This part joins the fibre of a 2 kW laser to a welding head and holds the first lens. Datum: the fibre's axis and the top of the mirror housing below.

- Mirror housing: M4 threads at (±21, ±21) mm; two 4 mm pins, 6 mm high, 21 mm in front of and behind the axis; the rear one is round, the front one a diamond pin that takes up the scatter of the holes' distance. Its front edge is 26 mm from the axis.
- Fibre socket: M30 × 1.5, thread 10 mm long, shoulder at 103 mm.
- Lens: 29.96 mm across, upper face at 18 mm, put in from below. An O-ring and a spacer ring fill the bore under it.
- The beam is up to 14 mm wide.
- A scanner motor, 46 mm across, stands 62 mm behind the axis.
- Stray light heats the part. Water at 4 bar comes and goes by M5 fittings.
- 200 a year.

Lens and fibre must share one axis, so both seats are in one block, 52 × 52 × 103 mm, milled from 6061 bar. It conducts the heat to the water. Its front is flush with the housing, and it stays 13 mm clear of the scanner motor.

An 18 mm bore leaves 2 mm round the beam. Below it a 30 mm bore seats the lens; above it is the socket's thread.

The water way is two drillings that meet at a right angle beside the beam's bore, 60 mm above the lens seat. The wall between way and bore is 1.9 mm at its thinnest, ample for 4 bar. Both drillings end blind, so they need no plugs.

Screws through the full height would be over 100 mm long. Instead the M4 heads sit in corner notches above an 8 mm foot, and 7.5 mm channels let screw and key in from above. Two more notches lie higher up. Blind 4 mm holes, 6.2 mm deep, take the pins.

The part in CadQuery (millimetres):

```python
"""Collimator block. The fibre's axis stands at x = 63, y = -220, the mirror housing's top lies at z = -28, and the front looks toward -y."""

import math
import cadquery as cq

PITCH_SCREWS = 42  # the square of the screws
CLEARANCE = {4: 4.5}


def polar(r, degrees, about=(0, 0)):
    return about[0] + r * math.cos(math.radians(degrees)), about[1] + r * math.sin(math.radians(degrees))


FIBRE = (63, -220)
BEAM_Z = -58
HEAD_HALF = 30
LENS_D = 30
LENS_SEAT = 18
HEAD_HIGH = BEAM_Z + HEAD_HALF
COLLIMATOR_TOP = 75
COLLIMATOR_HALF = 26
OPTIC_THREAD = 30

PIN_D, PIN_DEEP = 4, 6.2  # each pin stands 6 into its blind holes, and is captive between their floors
NICHE_LOW, NICHE_TOP, NICHE_R = HEAD_HIGH + 8, HEAD_HIGH + 22, 25  # the screws' heads show in notches across the block's corners
UPPER_NICHE_LOW, UPPER_NICHE_TOP, UPPER_NICHE_ANGLES = 35, 49, (45, 315)
BLOCK_CORNER = 2


def niche(angle, low, high):
    floor = cq.Plane(
        origin=(*polar(NICHE_R, angle, FIBRE), (low + high) / 2),
        xDir=(*polar(1, angle + 90), 0),
        normal=(*polar(1, angle), 0),
    )
    return cq.Workplane(floor).rect(28, high - low).extrude(14)


base = cq.Workplane("XY", origin=(*FIBRE, HEAD_HIGH))
block = (
    base.rect(2 * COLLIMATOR_HALF, 2 * COLLIMATOR_HALF)
    .extrude(COLLIMATOR_TOP - HEAD_HIGH)
    .edges("|Z")
    .fillet(BLOCK_CORNER)
)

# The fibre's bore, with the lens seat and its lead-in below and the optic's thread above
bore = (
    cq.Workplane("XZ", origin=(*FIBRE, 0))
    .polyline([
        (0, HEAD_HIGH),
        (LENS_D / 2 + 0.5, HEAD_HIGH),
        (LENS_D / 2, HEAD_HIGH + 0.5),
        (LENS_D / 2, HEAD_HIGH + LENS_SEAT),
        (9, HEAD_HIGH + LENS_SEAT),
        (9, COLLIMATOR_TOP - 16),
        (OPTIC_THREAD / 2, COLLIMATOR_TOP - 16),
        (OPTIC_THREAD / 2, COLLIMATOR_TOP),
        (0, COLLIMATOR_TOP),
    ])
    .close()
    .revolve(360, (0, 0, 0), (0, 1, 0))
)
block = block.cut(bore)

# Clearance holes for the screws, and the way down to their heads
screws = (
    cq.Workplane("XY", origin=(*FIBRE, HEAD_HIGH))
    .rarray(PITCH_SCREWS, PITCH_SCREWS, 2, 2)
    .circle(CLEARANCE[4] / 2)
    .extrude(NICHE_LOW - HEAD_HIGH)
)
access = (
    cq.Workplane("XY", origin=(*FIBRE, NICHE_TOP))
    .rarray(PITCH_SCREWS, PITCH_SCREWS, 2, 2)
    .circle(7.5 / 2)
    .extrude(COLLIMATOR_TOP - NICHE_TOP)
)
block = block.cut(screws).cut(access)

# Water channels, each with a tapped mouth
front = cq.Workplane("XZ", origin=(FIBRE[0] - 13, FIBRE[1] - COLLIMATOR_HALF, 50))
side = cq.Workplane("YZ", origin=(FIBRE[0] - COLLIMATOR_HALF, FIBRE[1] + 13, 50))
for d, depth in ((4.2, 41), (5, 8)):
    block = block.cut(front.circle(d / 2).extrude(-depth))
for d, depth in ((3.5, 14), (5, 9)):
    block = block.cut(side.circle(d / 2).extrude(depth))

pins = (
    cq.Workplane("XY", origin=(*FIBRE, HEAD_HIGH))
    .pushPoints([(0, 21), (0, -21)])
    .circle(PIN_D / 2)
    .extrude(PIN_DEEP)
)
block = block.cut(pins)

for angle in range(45, 360, 90):
    block = block.cut(niche(angle, NICHE_LOW, NICHE_TOP))
for angle in UPPER_NICHE_ANGLES:
    block = block.cut(niche(angle, UPPER_NICHE_LOW, UPPER_NICHE_TOP))

result = block
```
